Please design the removable pivot on which one side of a combat robot's wedge swings. It goes in from outside and must come out with a spanner; two a year.

Take the rail's outer face as zero and count inward. A steel sleeve tapped 3/8-24 UNF right through runs from 0 to 19.05 mm. The wedge's bronze bush, 8 mm bore, lies from 20.35 to 32.35 mm, with a loose 1 mm shim in front of it. The wedge must keep its end play however hard the pivot is tightened.

Outside the rail, a 1.6 mm washer and a 5.8 mm jam nut, 14.3 mm across flats, lock the pivot. Keep within 18 mm of the axis there, because the wedge and a tyre pass. The bush presses sideways with 1.1 kN, in shocks.

The bush's load bends a short cantilever. From the bush's middle to the root of the pin is 8.5 mm, so 1.1 kN makes 9.4 N m. On a 7.92 mm pin that is about 190 MPa, which 42CrMo4 carries with room for shocks. The bolt is turned from hexagon bar and zinc-plated; the pin keeps about 0.08 mm of play in the bush.

The 3/8-24 thread ends 26 mm under the head. With nut and washer fitted and the head 0.75 mm clear of the nut, that is 1.2 mm inside the sleeve. Screwed in until the head meets the nut, it is still 0.45 mm inside, so the thread can't reach the shim and clamp the wedge. The pin is 15 mm long and passes through the whole bush, with a 0.8 mm chamfer at its tip.

The head is 14.287 mm across flats, like the jam nut, so one spanner size does both. It is 6 mm high. A relief of 8.2 mm diameter ends the thread under it.

CAD program (CadQuery, mm):

```python
"""Pivot bolt. Screws through a rail's nose; the wedge turns on its plain end.

z = 0 is the underside of the head, 8.15 mm outside the rail's outer face when fitted; inward is -z.
"""

import math
import cadquery as cq

UNF_D = 9.525
LEAD_IN = 0.8
PIVOT_AF = 14.287
PIVOT_HEAD = 6
PIVOT_RELIEF, PIVOT_RELIEF_D = 2, 8.2
PIVOT_THREAD_L, PIVOT_PIN_L, PIVOT_PIN_D = 26, 15, 7.92  # the thread ends inside the sleeve, so that it can't clamp the wedge


def half_section(*points):
    """A closed outline of (radius, z), to be revolved about z."""
    return cq.Workplane("XZ").polyline(points).close()


def hexagon(across_flats, height):
    """A hexagon on z = 0, with its top corners turned off at 30 degrees."""
    flat, corner = across_flats / 2, across_flats * 0.58
    drop = (corner - flat) * math.tan(math.radians(30))
    blank = half_section((0, 0), (corner, 0), (corner, height - drop), (flat, height), (0, height)).revolve(360, (0, 0, 0), (0, 1, 0))
    prism = cq.Workplane("XY").polygon(6, 2 * (flat + 0.005) / math.cos(math.radians(30))).extrude(height)
    return prism.intersect(blank)


thread, pin, tip = UNF_D / 2, PIVOT_PIN_D / 2, -PIVOT_THREAD_L - PIVOT_PIN_L
shank = half_section(
    (0, tip), (pin - LEAD_IN, tip), (pin, tip + LEAD_IN), (pin, -PIVOT_THREAD_L), (thread, thread - pin - PIVOT_THREAD_L), (thread, -PIVOT_RELIEF),
    (PIVOT_RELIEF_D / 2, -PIVOT_RELIEF), (PIVOT_RELIEF_D / 2, 0), (0, 0),
).revolve(360, (0, 0, 0), (0, 1, 0))

result = hexagon(PIVOT_AF, PIVOT_HEAD).union(shank)
```
